Needed: 10,000 rods a year for a double-acting air gripper. Each carries a piston at mid-length, drives one finger and helps to guide it. Measure from the shoulder that meets the finger's washer.

- Bushes and seals for a 10 mm shaft. The bushes cover 12 to 18 and 64 to 70 mm closed, and 20 mm more when open.
- The cylinder body's far face is at 76.5 mm closed and 96.5 mm open; the rod must pass it in both positions.
- Piston: 18 mm long, centred at 51 mm, held by two DIN 7993 A 10 wire clips of 0.8 mm wire. They are clamped between round seats about 44 mm from the shoulder.
- The opposite finger fills 82 to 99 mm when closed, with a 12 mm clearance hole.
- Own finger: a reamed 7 mm hole locates it. The shoulder bears on a 7 x 13 mm washer, 1.2 mm thick, let in flush with the finger's inner face, so the reamed hole starts 1.2 mm outside the shoulder. A 6 mm high M6 nut ends 18 mm outside the shoulder.
- Thrust 141 N either way, bending up to 11 N m.

One diameter from end to end lets the same bush and seal serve both sides, so the piston cannot sit on a shoulder. Two round grooves, 0.4 mm deep, take the wire clips instead. They lie 43.2 and 45.2 mm from the shoulder. Even fully open, the nearest bush ends at 38 mm, so the grooves never run into it.

The rod is turned from cold-drawn 303 stainless and ground to 9.99 mm for the bushes. With the gripper open, 11 N m at the finger leaves 9.3 N m at the clip grooves, or about 120 MPa on their 9.2 mm core. Their 0.5 mm radius roughly doubles that at the root, to about 250 MPa. Cold-drawn bar with a yield of at least 350 MPa bears this; annealed bar, at little over 200 MPa, would not do. A load that comes and goes with each grip swings the root by 125 MPa about its mean, below the 190 MPa or so that 303 endures there. Its 99 mm length still passes the far body face when open and ends flush with the opposite finger when closed.

At the finger end, a 6.96 mm pilot fits the reamed hole. A round relief at its root lets the shoulder seat fully. The M6 stud is 19 mm long and passes right through the nut. Two flats, 8 mm across, hold the rod against the nut's torque. The free end tapers to spare the seals on assembly.

The part in CadQuery (millimetres):

```python
"""Piston rod. The shoulder lies at z = 0, the stud points to +Z, and distances along the shaft run to -Z."""

from math import radians, sin, sqrt, tan
import cadquery as cq

EDGE = 0.3
SEAL_RAMP = 30  # degrees, of each cone that squeezes a seal on its way in
RAMP_SLOPE = tan(radians(SEAL_RAMP))
M6 = 6
CLOSED_GAP = 82
STROKE = 20  # each finger
BODY_L = 71
RING_LAND = 1.5
BORE_RING_T = 1
PLATE_T = 1
COVER_L = 11.5
BUMPER_T = 3
BUMPER_SEAT = 1.5
COVER_DEPTH = RING_LAND + BORE_RING_T + PLATE_T
STOP_X = BODY_L / 2 - COVER_DEPTH - COVER_L + BUMPER_SEAT - BUMPER_T
PISTON_L = 2 * STOP_X - STROKE  # over its two pieces, which screw together and clamp the clips
CLIP_WIRE, CLIP_GROOVE_D, CLIP_GROOVE_R = 0.8, 9.2, 0.5  # DIN 7993 A 10; its seats have the groove's radius
CLIP_WALL, CLIP_GAP = 1.4, 1.6  # the piston's end wall on the finger's side, and the room between the two seats
CLIP_CONTACT = 60  # degrees that a clamped wire rides up its groove and its seat
CLIP_SLACK = CLIP_GROOVE_R - CLIP_WIRE / 2
CLIP_SHIFT = CLIP_SLACK * sin(radians(CLIP_CONTACT))
FINGER_T = 17
PILOT, PILOT_PLAY = 7, 0.04  # a reamed hole locates the finger on its piston rod
SHAFT_D = 9.99  # 10 h8, as the bushes ask
SHAFT_L = CLOSED_GAP + FINGER_T  # the free end lies flush with the far finger
SHAFT_CHAMFER = 0.6
SHAFT_RAMP = SHAFT_CHAMFER / RAMP_SLOPE
STUD_L, STUD_CHAMFER = 19, 0.7
PILOT_L, ROOT_R = 6, 0.5  # a round relief lies at the pilot's root
PILOT_D = PILOT - PILOT_PLAY
PILOT_END = PILOT_L + (PILOT_D - M6) / 2
ROOT_END = ROOT_R + sqrt(ROOT_R**2 - (PILOT_PLAY / 2) ** 2)  # where the relief runs out into the pilot
FLATS_AF, FLATS_L = 8, 5  # for an 8 mm spanner
MID_STROKE = -(CLOSED_GAP + STROKE) / 2  # the middle of the piston
CLIPS_AT = MID_STROKE + PISTON_L / 2 - CLIP_WALL - CLIP_GAP / 2
CLIP_GROOVES = [CLIPS_AT + s * (CLIP_GAP / 2 + 2 * CLIP_SHIFT) for s in (-1, 1)]


def flats(across, z0, z1):
    """What is milled away to leave two flats that face along Y, between two heights."""
    return (
        cq.Workplane("XY", origin=(0, 0, z0))
        .pushPoints([(0, -across), (0, across)])
        .rect(2 * across, across)
        .extrude(z1 - z0)
    )


def shaft_blank():
    """The rod before its clip grooves are cut: the ground shaft, its spanner flats, the pilot and the M6 stud."""
    r, spanner_flats = SHAFT_D / 2, flats(FLATS_AF, -FLATS_L, 0)
    return (
        cq.Workplane("XZ")
        .moveTo(0, -SHAFT_L)
        .lineTo(r - SHAFT_CHAMFER, -SHAFT_L)
        .lineTo(r, SHAFT_RAMP - SHAFT_L)
        .lineTo(r, -EDGE)
        .lineTo(r - EDGE, 0)
        .lineTo(PILOT / 2, 0)
        .threePointArc((PILOT / 2 - ROOT_R, ROOT_R), (PILOT_D / 2, ROOT_END))
        .lineTo(PILOT_D / 2, PILOT_L)
        .lineTo(M6 / 2, PILOT_END)
        .lineTo(M6 / 2, STUD_L - STUD_CHAMFER)
        .lineTo(M6 / 2 - STUD_CHAMFER, STUD_L)
        .lineTo(0, STUD_L)
        .close()
        .revolve(360, (0, 0, 0), (0, 1, 0))
        .cut(spanner_flats)
    )


clip_grooves = (
    cq.Workplane("XZ")
    .pushPoints([(CLIP_GROOVE_D / 2 + CLIP_GROOVE_R, z) for z in CLIP_GROOVES])
    .circle(CLIP_GROOVE_R)
    .revolve(360, (0, 0, 0), (0, 1, 0))
)

result = shaft_blank().cut(clip_grooves)
```
